Ballast for a soil-testing carriage: 9 to 10 kg each, hung on the carriage's side and taken off by one person for transport. It hangs on two pegs, 146 mm apart on a level line. Each peg has a shoulder 10 mm in diameter and 12 long, then a head 16 in diameter and 7 thick.

At the bottom of travel the stand's rail is 65 mm below the pegs. Along the carriage there is room for 190 mm to each side of the pegs' middle. Two bow handles with M5 threads 80 mm apart go on the outer face. It must hang plumb and not jump off when the machine is wheeled over rough ground. Yearly need: 400.

Steel bar is the cheapest way to buy mass with two flat faces. A slab of S235, 350 x 120 x 30, weighs about 9.5 kg after machining. Its lower edge is 61 mm under the pegs, which leaves 4 mm to the rail.

It hangs by keyholes, milled from both sides. From the back, a 21 mm entry lets the head in, and a neck of 10.5 mm rises 20 mm from it, in a web 10.5 thick: 1.5 mm of play on the 12 mm shoulder. The weight must be lifted 17 mm before it can come off: the 20 mm, less 3 mm, as the top of the head can pass through the neck's mouth.

From the front, a 21 mm pocket takes the head. Its upper end rests on the head, close to the slab's middle plane, so the weight hangs plumb.

The handles' screws pass through 5.5 mm holes with their heads sunk 8 mm in the back. The outer edges have a 1 mm chamfer for the hands.

The part in CadQuery (millimetres):

```python
"""Side weight, drawn lying on its back: the origin is midway between the pegs' axes, on the face toward the carriage; z points outward, and y is up when it hangs."""

import cadquery as cq

SIDES = (-1, 1)
CLEAR = {3: 3.4, 4: 4.5, 5: 5.5, 6: 6.6, 8: 9, 10: 11}
PEG_GAP = 12
PEG_HEAD = 16
WEIGHT_T, WEIGHT_WEB, WEIGHT_TOP = 30, PEG_GAP - 1.5, 59
SIDE_WEIGHT_L = 350
SIDE_WEIGHT_H = 120
SIDE_PEG = 73
SIDE_GRIPS = [(s * 134, -2) for s in SIDES]
KEYHOLE_D, KEYHOLE_DROP, KEYHOLE_NECK, GRIP_SINK = 21, 20, 10.5, 8
WEIGHT_BOW = (10, 80, 36, 15, 5)


def drill(points, d, depth):
    return cq.Workplane("XY").pushPoints(points).circle(d / 2).extrude(depth)


def keyhole_pockets(peg):
    """Their upper ends lie on the pegs' heads, in the weight's middle plane, so that it hangs plumb."""
    top = (PEG_HEAD - KEYHOLE_D) / 2
    return (
        cq.Workplane("XY", origin=(0, 0, WEIGHT_WEB))
        .pushPoints([(side * peg, (top - KEYHOLE_DROP) / 2) for side in SIDES])
        .slot2D(KEYHOLE_DROP + top + KEYHOLE_D, KEYHOLE_D, 90)
        .extrude(WEIGHT_T - WEIGHT_WEB)
    )


def keyhole_necks(peg):
    return (
        cq.Workplane("XY")
        .pushPoints([(side * peg, -KEYHOLE_DROP / 2) for side in SIDES])
        .slot2D(KEYHOLE_DROP + KEYHOLE_NECK, KEYHOLE_NECK, 90)
        .extrude(WEIGHT_WEB)
    )


def grip_bolts(grips):
    return [(u, v + s * WEIGHT_BOW[1] / 2) for u, v in grips for s in SIDES]


length = SIDE_WEIGHT_L
height = SIDE_WEIGHT_H
peg = SIDE_PEG
grips = SIDE_GRIPS

result = (
    cq.Workplane("XY", origin=(0, WEIGHT_TOP - height / 2, 0))
    .box(length, height, WEIGHT_T, centered=(True, True, False))
    .faces(">Z")
    .edges()
    .chamfer(1)
    .cut(keyhole_pockets(peg))
    .cut(keyhole_necks(peg))
    .cut(drill([(s * peg, -KEYHOLE_DROP) for s in SIDES], KEYHOLE_D, WEIGHT_WEB))
    .cut(drill(grip_bolts(grips), CLEAR[5], WEIGHT_T))
    .cut(drill(grip_bolts(grips), 10, GRIP_SINK))
)
```
